At the lower end of a line insulator, a fitting grips the core rod and offers a ball to the conductor clamp. All lengths run from the face where the rod enters.

- Rod: glass-epoxy, 17.92 ± 0.02 mm across, 1 mm chamfer at the end, 75 mm inside the fitting. It must not be drilled or notched.
- Ball to IEC 60120 size 16: neck 15.8 to 17 mm, head 31.8 to 33.3 across and 12.1 to 13.4 high, shoulder R23, crown R50, rim and neck radii R3. The shoulder's sphere meets the axis at 100.25 mm.
- A rubber collar laps the first 12 mm and must keep water out. Its mould shuts on round metal between 12 and 18 mm.
- Pull: 120 kN without parting, 60 kN without permanent set.
- Outdoors for 30 years in salt air.
- Hardened steel can only be ground in this shop.
- Quantity: 50,000 a year.

Since the rod may not be cut, I hold it by friction. The barrel is 33 mm across, and eight dies close it to 32.6 mm between 18 and 70 mm from the mouth. That leaves the mould its round land and keeps the squeeze off the mouth and the solid bottom.

The steel must be strong at the neck yet ductile in the crimp: 42CrMo4 at 30 HRC, yielding near 800 MPa. A 16.3 mm neck averages 287 MPa at 60 kN and 575 MPa at 120 kN.

I drop forge it lying down, so the grain runs from neck into head. The barrel's end slopes 15° for draft. The 32.2 mm head leaves room in the gauge for forging tolerance and zinc.

The bore is drilled at 17.5 mm and honed to 18 after hardening and galvanising. The step left at the bottom seats the rod's chamfer. Two grooves, 1.5 mm deep, key the rubber.

CAD program (build123d, mm):

```python
"""Ball fitting."""

from math import radians, sqrt, tan
from build123d import *

BARREL_D = 33
ROD_D, ROD_IN, ROD_CHAMFER = 17.92, 75, 1  # bar ground to +-0.02; its chamfer seats on the step at the bore's bottom
BORE_D, DRILL_D, DRILL_POINT, MOUTH_CHAMFER = 18, 17.5, 140, 0.6  # bore H7
BORE_DEPTH = ROD_IN - ROD_CHAMFER + (ROD_D - DRILL_D) / 2
BORE_TIP = ROD_IN + DRILL_D / 2 / tan(radians(DRILL_POINT / 2))
GROOVES, GROOVE_W, GROOVE_D = (2.5, 7.5), 2.5, 30  # key and seal for the collar
CRIMP_FROM, CRIMP_TO, CRIMP_D, CRIMP_DIES, CRIMP_RIDGE = 18, 70, 32.6, 8, 1.5
BALL_D, NECK_D = 32.2, 16.3  # inside the gauges with forging tolerance and zinc
CROWN_R, SEAT_R, RIM_R = 50, 23, 3
BALL_LENGTH, BALL_BARREL, SHOULDER_R, SHOULDER_SLOPE = 113, 80, 3, 15
RIM_AT = BALL_D / 2 - RIM_R
CROWN_H = CROWN_R - sqrt((CROWN_R - RIM_R) ** 2 - RIM_AT**2)
BALL_H = CROWN_H + SEAT_R - sqrt((SEAT_R - RIM_R) ** 2 - RIM_AT**2)


def corners(sketch, *points):
    """The sketch's vertices at these points."""
    return [sketch.vertices().sort_by_distance((*point, 0))[0] for point in points]


def ball_body():
    """Barrel, neck and ball, solid."""
    outer, neck = BARREL_D / 2, NECK_D / 2
    root = (neck, BALL_BARREL + (outer - neck) * tan(radians(SHOULDER_SLOPE)))
    rim = Vector(RIM_AT, BALL_LENGTH - CROWN_H)
    seat, crown = Vector(0, BALL_LENGTH - BALL_H + SEAT_R), Vector(0, BALL_LENGTH - CROWN_R)
    under = (neck, seat.Y - sqrt(SEAT_R**2 - neck**2))
    rim_from, rim_to = (rim + (rim - centre).normalized() * RIM_R for centre in (seat, crown))
    with BuildPart() as body:
        with BuildSketch(Plane.XZ) as profile:
            with BuildLine():
                Polyline((0, BALL_LENGTH), (0, 0), (outer, 0), (outer, BALL_BARREL), root, under)
                RadiusArc(under, rim_from, -SEAT_R)
                RadiusArc(rim_from, rim_to, -RIM_R)
                RadiusArc(rim_to, (0, BALL_LENGTH), -CROWN_R)
            make_face()
            fillet(corners(profile, under), RIM_R)
            fillet(corners(profile, root, (outer, BALL_BARREL)), SHOULDER_R)
        revolve(axis=Axis.Z)
    return body.part


body = ball_body()

bore, drill, outer = BORE_D / 2, DRILL_D / 2, BARREL_D / 2
with BuildPart() as fitting:
    add(body)
    with BuildSketch(Plane.XZ):
        Polygon((0, 0), (bore + MOUTH_CHAMFER, 0), (bore, MOUTH_CHAMFER), (bore, BORE_DEPTH), (drill, BORE_DEPTH),
                (drill, ROD_IN), (0, BORE_TIP), align=None)
        Polygon((outer - MOUTH_CHAMFER, 0), (outer, 0), (outer, MOUTH_CHAMFER), align=None)
        with Locations(*[(GROOVE_D / 2, z) for z in GROOVES]):
            Rectangle(BARREL_D - GROOVE_D, GROOVE_W, align=Align.MIN)
    revolve(axis=Axis.Z, mode=Mode.SUBTRACT)
    with BuildSketch(Plane.XY.offset(CRIMP_FROM)):
        Circle(BARREL_D)
        with PolarLocations(BARREL_D / 2, CRIMP_DIES):
            Rectangle(CRIMP_RIDGE, CRIMP_RIDGE, mode=Mode.SUBTRACT)
        Circle(CRIMP_D / 2, mode=Mode.SUBTRACT)
    extrude(amount=CRIMP_TO - CRIMP_FROM, mode=Mode.SUBTRACT)
    with BuildSketch(Plane.XY.offset(CRIMP_FROM)):  # the rod's squeeze and the barrel's stretch are not drawn
        Circle(BORE_D / 2)
        Circle(ROD_D / 2, mode=Mode.SUBTRACT)
    extrude(amount=CRIMP_TO - CRIMP_FROM)

result = fitting.part
```
